The thumb of our air-driven glove needs a closed pocket under its tip, so that the drive can push and pull on the thumb's end.

The pocket closes the underside only. Its rim is sewn to the flat edge of the panel over the thumb's back. That edge is 25 mm wide and ends in a half circle 20 mm ahead of the datum, which is the point on the rim's plane below the last band. Behind the pocket sits a ring round the thumb. In a full fist the ring's front edge comes up to 4.4 mm behind the datum, at the underside, and must not rub.

The thumb needs 22 mm of width inside. Under suction the pocket bears on the thumb's end with about 14 N. Skin contact, sweat, two sessions a day. One per glove, 30,000 a year.

A thumb tip is round in two directions, and a seam across the pad would press on it. The pocket is therefore one piece of 1.5 mm laminate, stretched over a last and trimmed at its rim.

The form is half of a round-ended cylinder, 12.5 mm in outside radius, so its rim matches the 25 mm panel edge and the half circle at the end. Inside, that leaves 22 mm for the thumb. The closed, round end spreads the 14 N over the tip.

Its rear edge is 4 mm behind the datum. The ring comes to 4.4 mm in a full fist, so only about 0.4 mm is left between them, to be tried in sewn cloth. The whole pocket is 24 mm long.

CAD program (FreeCAD, mm):

```python
"""Thumb pocket."""

import FreeCAD as App
import Part
from FreeCAD import Vector

TIP_TONGUE = 20
LOOP_CLOTH = 1.5
THUMB_W = 25
POCKET_REAR = 4  # the pocket under the fingertip begins this far behind the last band


def pocket_form(width, inset):
    """A fingertip as a solid, that far inside its pocket."""
    radius = width / 2 - inset
    tip_centre = Vector(0, TIP_TONGUE - width / 2, 0)
    finger = Part.makeCylinder(radius, width, tip_centre - Vector(0, width, 0), Vector(0, 1, 0))
    tip = Part.makeSphere(radius, tip_centre, Vector(0, 1, 0), 0, 90, 360)
    return finger.fuse(tip).removeSplitter()


width = THUMB_W

cloth = pocket_form(width, 0)
cloth = cloth.common(Part.makeBox(2 * width, 2 * TIP_TONGUE, width, Vector(-width, -POCKET_REAR, -width)))
cloth = cloth.cut(pocket_form(width, LOOP_CLOTH))

result = cloth.removeSplitter()
Part.show(result)
```
